The top cover of a flooded hull-cleaning robot, 200 a year, lives in sun and salt water and lifts off for service. Measured from the hull and the robot's centre, y forward, it drops over a deck about 380 mm wide, from y −191 to 187, with its top at z 145.5, and is screwed down at x ±180, y −175 and 177 and through each side at z 136. It clears a cable plug at x −52, y −103, z 214, lets a 94.6 mm outlet guard through at z 301 and a 16 mm cable boot at y −60, and carries a 40 mm ball camera at z 226 and two 20 mm lamps at x ±143, z 190, all looking forward and 11° down at the hull, plus a rear handle at z 170 with screws 180 mm apart that pulls 300 N square to the wall. Each side of its skirt is arched to the outline of a side cover that stands just outside it, with its top at z 127, and clears the cover's 10 mm posts at y ±96, z 118.5.

At 200 a year a cover nearly 400 mm square and 190 mm deep doesn't repay an injection mould. Vacuum forming in ASA needs one tool, and a router then trims the edge and a jig places the holes. The mean wall is 2.5 mm.

Camera and lamps look down, so the noses lean 11° forward and would lock on a tool drawn straight up. The tool is tilted instead. The rear face leans forward too, by 26°, and the rear rim by 17°, so both still draw with the tool tipped by about 12°.

A crown of 450 mm radius, side bulges and blended corners stiffen the thin sheet. The outlet hole is 98 mm, which leaves 1.7 mm round the guard, and its seat is faced to height because formed thickness varies. An 18 mm notch lets the cable boot pass as the shell lifts. The handle's wall is flat, so that a stiffener can be bonded behind it.

The part in CadQuery (millimetres):

```python
"""Shell. Drawn at its mean wall; the crown forms thicker, and the guard's seat is faced to height"""

import math
import cadquery as cq

SIDES = (-1, 1)  # left, right
CLEAR = {3: 3.4, 4: 4.5, 5: 5.5}  # ISO 273 medium
SHELL_T = 2.5
RIM_X, RIM_REAR, RIM_FRONT, RIM_CORNER, RIM_EDGE = 193, -188, 190, 16, 6
RIM_LEAN, RIM_REAR_LEAN, RIM_FRONT_LEAN = 3, 17, 1
SKIRT_Z, LEDGE_Z, ARCH_Z = 108, 148, 126
CROWN_Y, CROWN_Z, CROWN_R = -20, 300, 450
DOME_X, DOME_REAR, DOME_FRONT, DOME_SHOULDER, EDGE_R = 163, -167, 126, 34, 12
SIDE_LEAN, REAR_LEAN, FRONT_LEAN = 6, 26, 3
FRONT_SWEEP = 14  # the dome's front runs back from the bulges to the pod
NOSE_Y, NOSE_LEAN = 171, -11
BULGE_IN, BULGE_OUT, BULGE_Y, BULGE_Z = 108, 180, 5, 249
BULGE_REAR_R, BULGE_FRONT_R, BULGE_EDGE = 165, 650, 20
POD_X, POD_LEAN, POD_Y, POD_Z, POD_SLOPE, POD_EDGE = 84, 19, 90, 284, 8, 42
POD_BLEND, BULGE_BLEND, LEDGE_BLEND = 6, 6, 4
COLLAR_Z, COLLAR_R, OUTLET_HOLE = 301, 52, 98
TETHER_Y, TETHER_NOTCH = -60, 18
CORNER_SCREWS = [(s * 180, y) for s in SIDES for y in (-175, 177)]
SKIRT_SCREW_Z = 136
VENT_Y, VENT_Z, VENT_D = 55, 161, 4
HANDLE_Z = 170
HANDLE_SPAN = 180
CAMERA_Z = 226
CAMERA_HOLE = 36
RING_SCREW_R = 24.5
LAMP_X, LAMP_Z, LAMP_D = 143, 190, 20
COVER_X = 209
COVER_LOW, COVER_HIGH, COVER_END_Y, COVER_END_R, COVER_ARCH_R = 24, 127, 163, 40, 150
LIP_Z = 130


def sin(angle):
    return math.sin(math.radians(angle))


def cos(angle):
    return math.cos(math.radians(angle))


def tan(angle):
    return math.tan(math.radians(angle))


def polar(r, angle):
    return r * cos(angle), r * sin(angle)


def bolt_circle(r, count, first=0):
    return [polar(r, first + k * 360 / count) for k in range(count)]


RING_SCREWS = bolt_circle(RING_SCREW_R, 3, 30)


def facing(point, way, lean, inset=0):
    """The plane of a wall through point that looks toward way and leans back by lean."""
    normal = cq.Vector(*way) * cos(lean) + cq.Vector(0, 0, sin(lean))
    return cq.Plane(cq.Vector(*point) - normal * inset, xDir=(-way[1], way[0], 0), normal=normal)


def floor(z):
    """The level plane at z that looks down."""
    return cq.Plane((0, 0, z), xDir=(1, 0, 0), normal=(0, 0, -1))


def trim(body, *planes):
    """Cut away all that lies in front of the planes."""
    for plane in planes:
        body = body.cut(cq.Workplane(plane).rect(2000, 2000).extrude(1000))
    return body


def on_nose(x, z):
    return facing((x, NOSE_Y - (z - LEDGE_Z) * tan(NOSE_LEAN), z), (0, 1), NOSE_LEAN)


def on_skirt(side):
    return facing((side * (RIM_X + (LEDGE_Z - SKIRT_SCREW_Z) * tan(RIM_LEAN)), 0, SKIRT_SCREW_Z), (side, 0), RIM_LEAN)


HANDLE_AT = facing((0, DOME_REAR + (HANDLE_Z - LEDGE_Z) * tan(REAR_LEAN), HANDLE_Z), (0, -1), REAR_LEAN)
HANDLE_LEGS = [(s * HANDLE_SPAN / 2, 0) for s in SIDES]
CAMERA_AT = on_nose(0, CAMERA_Z)
LAMPS_AT = [on_nose(s * LAMP_X, LAMP_Z) for s in SIDES]


def rim_body(t, foot):
    body = cq.Workplane(origin=(0, 0, foot)).box(3 * RIM_X, 3 * RIM_X, LEDGE_Z - t - foot, centered=(True, True, False))
    body = trim(
        body,
        facing((RIM_X, 0, LEDGE_Z), (1, 0), RIM_LEAN, t),
        facing((-RIM_X, 0, LEDGE_Z), (-1, 0), RIM_LEAN, t),
        facing((0, RIM_FRONT, LEDGE_Z), (0, 1), RIM_FRONT_LEAN, t),
        facing((0, RIM_REAR, LEDGE_Z), (0, -1), RIM_REAR_LEAN, t),
    )
    body = body.edges().filter(lambda e: abs(e.tangentAt(0).z) > 0.8).fillet(RIM_CORNER - t)
    return body.faces(">Z").edges().fillet(RIM_EDGE - t)


def dome_body(t):
    crown = cq.Plane((0, CROWN_Y, CROWN_Z - CROWN_R), xDir=(0, 0, -1), normal=(1, 0, 0))
    body = trim(
        cq.Workplane(crown).sphere(CROWN_R - t),
        floor(LIP_Z),
        facing((DOME_X, 0, LEDGE_Z), (1, 0), SIDE_LEAN, t),
        facing((-DOME_X, 0, LEDGE_Z), (-1, 0), SIDE_LEAN, t),
        facing((BULGE_IN, DOME_FRONT, LEDGE_Z), polar(1, 90 + FRONT_SWEEP), FRONT_LEAN, t),
        facing((0, DOME_REAR, LEDGE_Z), (0, -1), REAR_LEAN, t),
    )
    body = (
        body.edges()
        .filter(lambda e: abs(e.positionAt(0.5).x) > BULGE_IN and e.positionAt(0.5).z > BULGE_Z)
        .fillet(DOME_SHOULDER - t)
    )
    body = body.faces("<Y or >Y").edges().filter(lambda e: e.Center().z > LEDGE_Z).fillet(EDGE_R - t)
    half = trim(body, facing((0, 0, 0), (-1, 0), 0))
    return half.union(half.mirror("YZ"))


def bulge_body(t):
    def on_arc(r, angle):
        y, z = polar(r - t, angle)
        return BULGE_Y + y, BULGE_Z - r + z

    rear, front = on_arc(BULGE_REAR_R, 175), on_arc(BULGE_FRONT_R, 71)
    body = (
        cq.Workplane("YZ")
        .moveTo(*rear)
        .threePointArc(on_arc(BULGE_REAR_R, 132.5), (BULGE_Y, BULGE_Z - t))
        .threePointArc(on_arc(BULGE_FRONT_R, 80.5), front)
        .lineTo(front[0], rear[1])
        .close()
        .extrude(RIM_X)
    )
    body = trim(
        body,
        floor(LIP_Z - 2),
        facing((BULGE_OUT, 0, LEDGE_Z), (1, 0), SIDE_LEAN, t),
        facing((BULGE_IN, 0, LEDGE_Z), (-1, 0), FRONT_LEAN + 1, t),
        facing((0, NOSE_Y, LEDGE_Z), (0, 1), NOSE_LEAN, t),
    )
    body = body.edges().filter(lambda e: e.geomType() != "LINE").fillet(BULGE_EDGE - t)
    return body.faces(">Y").edges().filter(lambda e: e.Center().z > LEDGE_Z).fillet(EDGE_R - t)


def pod_body(t):
    body = trim(
        cq.Workplane(origin=(0, DOME_FRONT, LIP_Z + 2)).box(200, 200, 200, centered=(True, True, False)),
        facing((POD_X, 0, LEDGE_Z), (1, 0), POD_LEAN, t),
        facing((-POD_X, 0, LEDGE_Z), (-1, 0), POD_LEAN, t),
        facing((0, NOSE_Y, LEDGE_Z), (0, 1), NOSE_LEAN, t),
        facing((0, POD_Y, POD_Z), (0, 1), 90 - POD_SLOPE, t),
    )
    body = body.edges().filter(lambda e: abs(e.Center().x) > 1 and e.Center().z > BULGE_Z).fillet(POD_EDGE - t)
    return body.faces(">Y").edges().filter(lambda e: e.Center().z > LEDGE_Z).fillet(EDGE_R - t)


def creases(solid):
    """The sharp edges above the skirt, where two bodies of the shell meet."""
    sharp = []
    for edge in solid.Edges():
        middle = edge.positionAt(0.5)
        if middle.z > SKIRT_SCREW_Z:
            faces = edge.ancestors(solid, "Face").Faces()
            if len(faces) == 2 and faces[0].normalAt(middle).getAngle(faces[1].normalAt(middle)) > math.acos(0.99):
                sharp.append(edge)
    return sharp


def shell_body(t, foot):
    bulge = bulge_body(t)
    body = dome_body(t)
    for others, blend in (([pod_body(t)], POD_BLEND), ([bulge, bulge.mirror("YZ")], BULGE_BLEND), ([rim_body(t, foot)], LEDGE_BLEND)):
        for other in others:
            body = body.union(other)
        body = body.newObject(creases(body.val())).fillet(blend + t)
    r, z = COLLAR_R - t * tan(22.5), COLLAR_Z - t
    collar = (  # seat of the outlet guard
        cq.Workplane("XZ")
        .polyline([(0, z), (r, z), (r + 20, z - 20), (0, z - 20)])
        .close()
        .revolve(360, (0, 0), (0, 1))
        .edges(">Z")
        .fillet(LEDGE_BLEND - t)
    )
    return body.union(collar)


def cover_arch_y():
    """Where the top edge of a side cover starts to fall."""
    drop = COVER_ARCH_R - (COVER_HIGH - COVER_LOW - COVER_END_R)
    return COVER_END_Y - math.sqrt((COVER_ARCH_R - COVER_END_R) ** 2 - drop ** 2)


def cover_outline(plane):
    start = cover_arch_y()
    turn = math.degrees(math.asin((COVER_END_Y - start) / (COVER_ARCH_R - COVER_END_R)))
    y, z = COVER_END_Y + COVER_END_R * sin(turn), COVER_LOW + COVER_END_R + COVER_END_R * cos(turn)
    return (
        cq.Workplane(plane)
        .moveTo(0, COVER_LOW)
        .lineTo(COVER_END_Y, COVER_LOW)
        .tangentArcPoint((y, z), relative=False)
        .tangentArcPoint((start, COVER_HIGH), relative=False)
        .lineTo(-start, COVER_HIGH)
        .tangentArcPoint((-y, z), relative=False)
        .tangentArcPoint((-COVER_END_Y, COVER_LOW), relative=False)
        .close()
    )


CENTER = [(0, 0)]
SHELL_HOLES = [
    (cq.Plane((0, 0, LEDGE_Z), xDir=(1, 0, 0), normal=(0, 0, 1)), CORNER_SCREWS, 5),
    *[(on_skirt(s), CENTER, 5) for s in SIDES],
    (HANDLE_AT, HANDLE_LEGS, CLEAR[5]),
    (CAMERA_AT, RING_SCREWS, CLEAR[4]),
    *[(at, CENTER, LAMP_D + 0.5) for at in LAMPS_AT],
    (facing((BULGE_OUT - (VENT_Z - LEDGE_Z) * tan(SIDE_LEAN), VENT_Y, VENT_Z), (1, 0), SIDE_LEAN), CENTER, VENT_D),
]

part = shell_body(0, SKIRT_Z).cut(shell_body(SHELL_T, SKIRT_Z - 1))
cover_plane = cq.Plane((0, 0, ARCH_Z - COVER_HIGH), xDir=(0, 1, 0), normal=(1, 0, 0))
part = part.cut(cover_outline(cover_plane).extrude(COVER_X, both=True))

outlet = cq.Workplane(origin=(0, 0, COLLAR_Z)).circle(OUTLET_HOLE / 2).extrude(10, both=True)
notch = (
    cq.Workplane(origin=(0, TETHER_Y / 2, COLLAR_Z))
    .slot2D(abs(TETHER_Y) + TETHER_NOTCH, TETHER_NOTCH, 90)
    .extrude(10, both=True)
)
part = part.cut(outlet.union(notch))

for at, points, d in [*SHELL_HOLES, (CAMERA_AT, CENTER, CAMERA_HOLE)]:
    part = part.cut(cq.Workplane(at).pushPoints(points).circle(d / 2).extrude(2 * SHELL_T, both=True))

result = part
```
